A cleaning robot tows a platform from its two rear corners. At each corner a plate outside the plastic cover passes the pull to a bracket inside.

Datum: floor height, and distance s along the cover, positive to the rear.

- Two M6 screws at s −15, heights 72 and 104, clamp the plate against spacer sleeves that pass through the cover.
- The platform's coupling plate, 3 mm thick, lies flat on the outside from s −2 rearward, heights 62 to 150. Three M4 screws hold it at s 8, heights 76, 106 and 136.
- Behind the plate the cover is as near as 3 mm at the top M4 screw, and must carry nothing.
- Load: about 180 N up or down at the M4 screws, when someone pushes the platform's mast.
- Keep between heights 40 and 170: just above, a lead runs round the right corner.
- Wet floors, disinfectant, hands.
- 600 a year, one left and one right per robot.

With 3 mm behind the top screw, an M4 nut does not fit. The threads go into the plate itself, and 4 mm of stainless 304 gives an M4 screw more than five turns.

The load acts 23 mm beside the M6 screws. That makes 180 × 23 = 4,140 N mm, or about 129 N sideways on each of two screws 32 mm apart, besides 90 N of direct load, which is little for M6. The sleeves carry it past the cover.

The plate is 110 mm high and 48 mm wide, from height 50 to 160, so it backs the full height of the coupling plate. The M6 heads stay clear of that plate's edge.

It is flat and tapped right through, so the same piece turned over serves the other corner. Laser cutting makes the outline and the holes. Stainless needs no paint that the coupling could chafe off, and tumbling takes the sharpness from its edges.

The model, in CadQuery:

```python
"""Anchor plate. Its x is the height over the floor; its y runs along the cover toward the front, so y = -s."""

import cadquery as cq

CLEAR = {3: 3.4, 4: 4.5, 5: 5.5, 6: 6.6}  # ISO 273 medium
ANCHOR_T = 4
ANCHOR_SPAN = (-28, 20)
ANCHOR_LOW = 50
ANCHOR_TOP = 160
ANCHOR_S = -15
ANCHOR_ZS = (72, 104)
WING_Z = 106
WING_S = 8
WING_PITCH = 30

WING_ZS = [WING_Z + k * WING_PITCH for k in (-1, 0, 1)]

plate = (
    cq.Workplane("XY")
    .center((ANCHOR_LOW + ANCHOR_TOP) / 2, -sum(ANCHOR_SPAN) / 2)
    .rect(ANCHOR_TOP - ANCHOR_LOW, ANCHOR_SPAN[1] - ANCHOR_SPAN[0])
    .extrude(ANCHOR_T / 2, both=True)
    .edges("|Z")
    .fillet(2)
)

anchor_holes = (
    cq.Workplane("XY")
    .pushPoints([(z, -ANCHOR_S) for z in ANCHOR_ZS])
    .circle(CLEAR[6] / 2)
    .extrude(ANCHOR_T, both=True)
)
wing_holes = (
    cq.Workplane("XY")
    .pushPoints([(z, -WING_S) for z in WING_ZS])
    .circle(4 / 2)
    .extrude(ANCHOR_T, both=True)
)

result = plate.cut(anchor_holes).cut(wing_holes)
```
